On top of an underwater vehicle, a vertical thruster blows through a round duct right beside the lifting eye. The crew's fingers, and a dropped shackle, must stay out of the propeller. Please design the cover.

Datum: the duct's axis and its upper end face. The duct's mouth is 155 mm in bore and about 161 mm outside. It has three screw bosses, 8 mm in diameter, on a 165 mm circle at 90°, 210° and 330°, with pilot holes for 2.9 mm tapping screws. The propeller shaft ends 13 mm below the face. The float's well above the duct is 180 mm in diameter and starts 31 mm over the face.

A 12 mm finger must not pass. The water must, in both directions, with as little loss as possible; the thruster gives 98 N. Allow for a hand pushing with 50 N at the middle. Sea water and sunlight. 20 a year.

Everything here trades gap against blockage. Rings with 11 mm gaps stop a 12 mm finger only if they are stiff, and thin walls set edge-on to the flow keep the mouth open.

Seven rings, 1.6 mm thick and 8 mm deep, stand inside a 2 mm rim with 8 mm gaps. Twelve spokes, 2 mm wide, join them and cross at the middle. In plan, the rings and the spokes between them cover about (2,810 + 1,550) / 18,870 = 23% of the mouth. Their edges are rounded for flow in either direction.

Five 1.2 mm rings with 11 mm gaps on six spokes would cover only 13% and cost less thrust, but they are too limp to keep a finger out. Between two spokes the outermost is a 66 mm arc, and about 3,072 × 1,700 × 1.15 / 66³ = 21 N at its middle, or less beside it, bends it by 1 mm; a pushed 12 mm finger then gets through and reaches the blades.

An 8 mm gap must be forced 4 mm wider, and twelve spokes cut the arc to 34 mm. A 50 N push on a round fingertip starts to spread the gap with about 25 × tan 42° = 23 N, and at 10 mm wide it does so with 25 × tan 56° = 37 N. Pushed in by those 2 mm, the arc has lost its curve and holds like a straight bar. At 1.2 mm thick it would hold only 2 × 192 × 1,700 × 1.15 / 34³ = 19 N, too little; at 1.6 mm it holds 2 × 192 × 1,700 × 2.73 / 34³ = 45 N, so the finger sticks.

The spokes are 9.6 mm deep for stiffness. A 50 N push shared by six crossing bars, with their rounded edges allowed for, gives 8.3 × 155 / 4 / 28 = 11 MPa, which PA12 bears.

Sintering it from nylon powder makes such thin closed rings in one piece, without a mould. Three lugs, 3 mm thick with 3.4 mm holes, sit on the duct's bosses and reach 173 mm across, so the cover lifts out through the well.

The part in FreeCAD (millimetres):

```python
"""Heave guard. Thin round-edged rings on spokes, edge-on to the jet. z runs up the duct's axis; the duct's upper end face is at z = 94."""

import math

import FreeCAD as App
import Part
from FreeCAD import Vector

UP = Vector(0, 0, 1)


def circle_of(d, z, angles):
    """Places on a pitch circle."""
    return [Vector(d / 2 * math.cos(math.radians(a)), d / 2 * math.sin(math.radians(a)), z) for a in angles]


CLEAR = {3: 3.4, 4: 4.5, 5: 5.5, 6: 6.6, 8: 9}
DUCT_BORE = 150
DUCT_Z = 14
DUCT_LENGTH = 80
GUARD_H, GUARD_VANE, GUARD_GAP, GUARD_SPOKE, GUARD_SPOKES = 10, 1.6, 8, 2, 12  # height, ring thickness, gap between rings, spoke width, number of spokes; stiff enough to stop a pushed finger
GUARD_PCD = 165
GUARD_ANGLES = (90, 210, 330)
GUARD_LUG = 3
GUARD_BOSS = (8, 14)
GUARD_SEATS = circle_of(GUARD_PCD, DUCT_Z + DUCT_LENGTH, GUARD_ANGLES)


def ring(outer, inner, z0, z1):
    """A plain ring about z, from its diameters and end heights."""
    height = z1 - z0
    base = Vector(0, 0, z0)
    return Part.makeCylinder(outer / 2, height, base).cut(Part.makeCylinder(inner / 2, height, base))


z, rim_bore = DUCT_Z + DUCT_LENGTH, DUCT_BORE + 5
vanes = [rim_bore - 2 * GUARD_GAP - 2 * k * (GUARD_GAP + GUARD_VANE) for k in range(7)]

# Rim with its lug, rounded along the top
rim = Part.makeCylinder(rim_bore / 2 + 2.5, GUARD_LUG, Vector(0, 0, z))
rim = rim.fuse(Part.makeCylinder(rim_bore / 2 + 2, GUARD_H, Vector(0, 0, z)))
rim = rim.cut(Part.makeCylinder(rim_bore / 2, GUARD_H, Vector(0, 0, z))).removeSplitter()
rim = rim.makeFillet(0.9, [e for e in rim.Edges if e.CenterOfMass.z > z + GUARD_H - 0.01])
rim.rotate(Vector(0, 0, 0), UP, 90)  # puts the seam inside a boss and a spoke

# Vanes, rounded on all four edges
vane_rings = []
for d in vanes:
    vane = ring(d, d - 2 * GUARD_VANE, z + 1, z + GUARD_H - 1)
    vane_rings.append(vane.makeFillet(0.5, [e for e in vane.Edges if isinstance(e.Curve, Part.Circle)]))

# Spokes, each bar running right across the guard
length = rim_bore + 1
bar = Part.makeBox(length, GUARD_SPOKE, GUARD_H - 0.4, Vector(-length / 2, -GUARD_SPOKE / 2, z + 0.2))
bar = bar.makeFillet(0.9, [e for e in bar.Edges if e.Length > length - 0.01])
spokes = bar
for angle in range(360 // GUARD_SPOKES, 180, 360 // GUARD_SPOKES):
    spokes = spokes.fuse(bar.rotated(Vector(0, 0, 0), UP, angle)).removeSplitter()

bosses = [Part.makeCylinder(GUARD_BOSS[0] / 2, GUARD_LUG, p) for p in GUARD_SEATS]
holes = [Part.makeCylinder(CLEAR[3] / 2, GUARD_LUG, p) for p in GUARD_SEATS]

guard = rim.multiFuse(vane_rings + [spokes] + bosses).removeSplitter()
for hole in holes:
    guard = guard.cut(hole)

result = guard
Part.show(result)
```
